- Holds a 2 mm steel mounting plate, loaded with switchgear, off the back wall of a steel box. One stands at each of four studs.
- Stud: M6, 20 mm long from the wall, with a 7.5 mm flange 1 mm high at its root.
- Plate: 6.6 mm hole over the stud, then a nut 6 mm high. The nearest plate edge is 9 mm from the stud's axis.
- Screws through the plate stand out 7 mm behind it and must not touch the wall.
- Clamping: the stud yields at 20.1 mm² × 235 MPa = 4.7 kN, so the nut can't press harder than that.
- The nearest wall-fixing hole, 8.5 mm across, is centred 22 mm from the stud.
- Indoor air inside a sealed box, up to about 54 °C.
- 8,000 a year, slipped on by hand.

The screws behind the plate set the length. They stand out 7 mm, so an 8 mm spacer keeps them 1 mm off the wall. Spacer, plate and nut then take 16 mm of the 20 mm stud.

A plain piece of tube is enough: 12 mm outside with a 1.5 mm wall. Its 9 mm bore drops over the stud's 7.5 mm flange, so the end sits flat on the wall; a bore made to fit the M6 thread would ride up on that flange. The outside stays 3 mm within the plate's edge.

The ring's section is π/4 × (12² - 9²) = 49 mm². The hardest clamping gives 4,700 N / 49 mm² = 96 MPa, well under the 235 MPa at which mild steel yields. Plastic would creep under that load and let the nut go slack.

Sawing standard tube needs no tooling. The pieces are tumbled to take off the burrs, then zinc plated.

The part in OpenSCAD (millimetres):

```openscad
// Spacer.

$fn = 96;

SPACER = 8;
SPACER_TUBE = [12, 1.5];

eps = 0.01;

outside = SPACER_TUBE[0];
bore = SPACER_TUBE[0] - 2 * SPACER_TUBE[1];
length = SPACER;

module rod(d, z0, z1) {
    translate([0, 0, z0])
        cylinder(d = d, h = z1 - z0);
}

difference() {
    rod(outside, 0, length);
    rod(bore, -eps, length + eps);
}
```
